- Purpose: hold the outer rings of two spindle bearings apart, so that the preload ground into the pair is kept.
- Bearings: angular contact, 25 x 47 x 12 mm, back to back. The backs of the outer rings face this part; each is flat from 39 to about 45 mm diameter.
- Between the inner rings: a spacer 10 mm long, 31 mm outside, turning at 3450 rpm.
- Sleeve around it: 47 mm bore. The pair must slide in it as the spindle warms.
- Both spacers must have the same length to within microns.
- Greased for life; no dirt or burrs.
- Required: 60 a year.

A difference in length between the two spacers would change the preload directly, so the process matters more than the shape. The ring is turned from hollow C45 bar, and its faces are ground in one setting with those of its mate. Both then come out at 10 mm, equal to each other, whatever the exact figure.

The outside is 46.95 mm. That leaves 0.05 in the sleeve, so the ring slides along with the bearings and never locates them.

The bore is 40 mm. It lies just inside the flat of the bearings' backs, so the faces, which start at 40.6 mm beyond their chamfer, bear on 2.2 mm of its 3 mm width, and the bore clears the turning spacer by 4.5 mm all round. The wall of 3.5 mm is stiff enough to grind flat. The ring has no holes or grooves, but grinding its faces raises a burr at the edges of bore and outside. On a sharp edge at the bore, it would stand right under a bearing's back and upset the length. So each of the four edges has a 0.3 mm chamfer. It is turned before the faces are ground, deeper by what the wheel will take off; what burr the wheel still leaves is stoned off, and the ring is washed.

The part in build123d (millimetres):

```python
"""Rear outer spacer."""

from functools import cache
from build123d import *

ADD = Mode.ADD
CUT = Mode.SUBTRACT
STANDING = (Align.CENTER, Align.CENTER, Align.MIN)
REAR_BEARING = (25, 47, 12)
SPACER = 10
EDGE_BREAK = 0.3  # what is left once the faces are ground


def rounds(d, zs, places=(Location(),), mode=ADD):
    """A cylinder along the z of each place."""
    with Locations(*[p * Pos(0, 0, min(zs)) for p in places]):
        Cylinder(d / 2, abs(zs[1] - zs[0]), align=STANDING, mode=mode)


def bore(d, zs, places=(Location(),)):
    rounds(d, zs, places, CUT)


@cache
def make_ring(inside, outside, high):
    """Washers, bushes, spacers and the rings of small bearings."""
    with BuildPart() as ring:
        rounds(outside, (0, high))
        bore(inside, (0, high))
    return ring.part


def make_rear_outer_spacer():
    with BuildPart() as ring:
        add(make_ring(40, REAR_BEARING[1] - 0.05, SPACER))
        chamfer(ring.edges().filter_by(GeomType.CIRCLE), EDGE_BREAK)  # keeps the grinding burr off the bearings' backs
    return ring.part


result = make_rear_outer_spacer()
```
